This is the nose of a small camera drone: it lets cooling air in, holds the front lamp and gives the drone its face. Datum in mm: x from the centre plane, y rearward, z from the ground.

- It stands on the lower shell at z 31.3, and reaches back to y -46.6.
- The upper shell closes over it, along a line that falls from z 39.9 at the tip to 38.7 at y -46.6.
- The lower shell's chin has its top edge in front of y -55.2. Between x -13.2 and 13.2 there is free room behind the chin, down to z 27.
- A 3 mm lamp points forward, with its flange at (0, -51.2, 35.7).
- Styling asks for a round blind socket, 5 mm across, at each side: (±20.2, -55.8, 35.2).
- It must not come out forward when the nose is knocked or pulled.
- Indoor and fair-weather use; 200,000 pieces a year.

Both shells already enclose this piece, so it needs no screws: it is trapped between them. A tongue 26 mm wide goes down behind the chin to z 28 and stops it from being pulled out forward.

It is moulded in ABS and drawn toward the front, which forms the slots and both sockets without slides. The front wall is 1.5 mm deep. Four slots, each 27 mm wide and 0.8 mm high at a pitch of 1.85 mm, let the air in and leave slats only about 1 mm high. Two upright bars behind them, at x ±6.75, cut the free length of a slat to 12.3 mm at most.

The lamp's holder is a tube in the middle with a 3 mm bore, and it ties the slats as well. The bore ends behind the slats, so the lamp shines out through the two middle slots, and the slats hide about half of its face. The sockets are 4 mm deep and taper, so that they leave the mould. They sit in boxes at the outer corners, with walls of 1 mm behind the sockets and 0.8 mm round their mouths.

The model, in CadQuery:

```python
"""Grille."""

import math
import cadquery as cq

THIN = 1.0  # walls of the boxes behind the sockets
RIB = 1.2  # width of the bars behind the slats
RIB_DRAFT = 0.5
EAVE_Z, SIDE_SEAM_Z, TAIL_SEAM_Z = 38.2, 26.7, 15.3
SHOULDER_Y = -46.6
SEAM = [(-70, 40.9), (SHOULDER_Y, 38.7), (-36, EAVE_Z), (-8.4, EAVE_Z), (-6.9, SIDE_SEAM_Z), (17.2, SIDE_SEAM_Z), (18, 22), (25.6, 19.5), (28.2, TAIL_SEAM_Z), (70, TAIL_SEAM_Z)]
FRONT_FLOOR_Z = 29.4
GRILLE_Z = 31.3
TONGUE_Z = 28  # lower end of the tongue behind the chin
CHEEK_X = 15
BAY_X = CHEEK_X - 1.95  # half the tongue's width
GRILLE_LOW, GRILLE_HIGH = [(15.3, -56.6), (24.6, SHOULDER_Y - 0.05)], [(14.5, -59.4), (24.9, SHOULDER_Y - 0.05)]
SLOT_Z, SLOT_PITCH, SLOT_H, SLOT_W = 32.75, 1.85, 0.8, 27
EYE_X, EYE_Y, EYE_Z, EYE_BOX, EYE_D = 20.2, -55.8, 35.2, 6.6, 5
LAMP_D = 3
NOSE_LAMP = (0, -51.2, 35.7)


def tan(degrees):
    return math.tan(math.radians(degrees))


def both(half):
    """A whole outline from its half on +x."""
    return [*half, *[(-x, y) for x, y in reversed(half)]]


def peg(place, tip, root, d, draft=RIB_DRAFT):
    """A boss or core pin along y, d across at its tip and wider toward its root."""
    x, y, z = place
    length = abs(root - tip)
    cone = cq.Solid.makeCone(d / 2, d / 2 + length * tan(draft), length, cq.Vector(x, y + tip, z), cq.Vector(0, root - tip, 0))
    return cq.Workplane(obj=cone)


def paired(body):
    return body.mirror("YZ", union=True)


def under_seam(lift=0.0):
    profile = [*[(y, z + lift) for y, z in SEAM], (70, -30), (-70, -30)]
    return cq.Workplane("YZ").polyline(profile).close().extrude(60, both=True)


def grille_body(back=0.0):
    """The wedge of the nose between the shells; set back, its room."""
    return (
        cq.Workplane("XY", origin=(0, back, GRILLE_Z - back))
        .polyline(both(GRILLE_LOW)).close()
        .workplane(offset=41 - GRILLE_Z + 2 * back)
        .polyline(both(GRILLE_HIGH)).close()
        .loft(ruled=True)
    )


def eye(wall=0.0):
    """The box round the left socket; with a wall, its room."""
    size = EYE_BOX - 2 * wall
    y0, y1 = EYE_Y + 5.2 * wall, SHOULDER_Y - 0.05 + wall
    grow, flare = 0.15, 1.35
    return (
        cq.Workplane("XZ", origin=(EYE_X, y0, EYE_Z))
        .rect(size, size)
        .workplane(offset=y0 - y1)
        .center((flare - grow) / 2, 0)
        .rect(size + grow + flare, size + 2 * grow)
        .loft(ruled=True)
    )


SOCKET = (EYE_X, EYE_Y, EYE_Z)

slots = (
    cq.Workplane("XZ", origin=(0, -54, SLOT_Z + 1.5 * SLOT_PITCH))
    .rarray(1, SLOT_PITCH, 1, 4)
    .rect(SLOT_W, SLOT_H)
    .extrude(8)
)

eyes = (
    eye()
    .edges().filter(lambda e: e.Length() > 8.5 and e.Center().x < EYE_X)
    .fillet(EYE_BOX / 2 - 0.5)
    .edges().filter(lambda e: e.Length() > 8.5 and e.Center().x > EYE_X + 2)
    .fillet(0.7)
)
eyes = paired(eyes).cut(grille_body(1.5))

# backs of the sockets
sockets = paired(peg(SOCKET, 5.2, 0, EYE_D + 1.9)).intersect(grille_body(1))

# tongue behind the chin
tongue = (
    cq.Workplane("YZ")
    .polyline([(-55.7, GRILLE_Z), (-55.15, GRILLE_Z), (-55, FRONT_FLOOR_Z), (-54.75, TONGUE_Z), (-53.7, TONGUE_Z), (-53.7, GRILLE_Z + 1.05), (-55.7, GRILLE_Z + 1.05)])
    .close()
    .extrude(BAY_X, both=True)
)

# two bars behind the slats
bar = (
    cq.Workplane("XY")
    .box(RIB, 9, 41 - GRILLE_Z, centered=(True, False, False))
    .translate((SLOT_W / 4, -62, GRILLE_Z))
)
bars = paired(bar).intersect(grille_body(0.9)).cut(grille_body(3.4))

# lamp holder
lamp_holder = (
    peg(NOSE_LAMP, -1, -7.5, LAMP_D + 2.2, 1)
    .intersect(grille_body(0.9))
    .cut(peg(NOSE_LAMP, -8, 0, LAMP_D))
)

result = (
    grille_body()
    .cut(grille_body(1.5))
    .cut(slots)
    .union(eyes)
    .union(sockets)
    .cut(paired(eye(THIN)))
    .cut(paired(peg(SOCKET, 4, -1, EYE_D - 0.3, 2)))
    .union(tongue)
    .union(bars)
    .union(lamp_holder)
    .intersect(under_seam(-0.05))
)
```
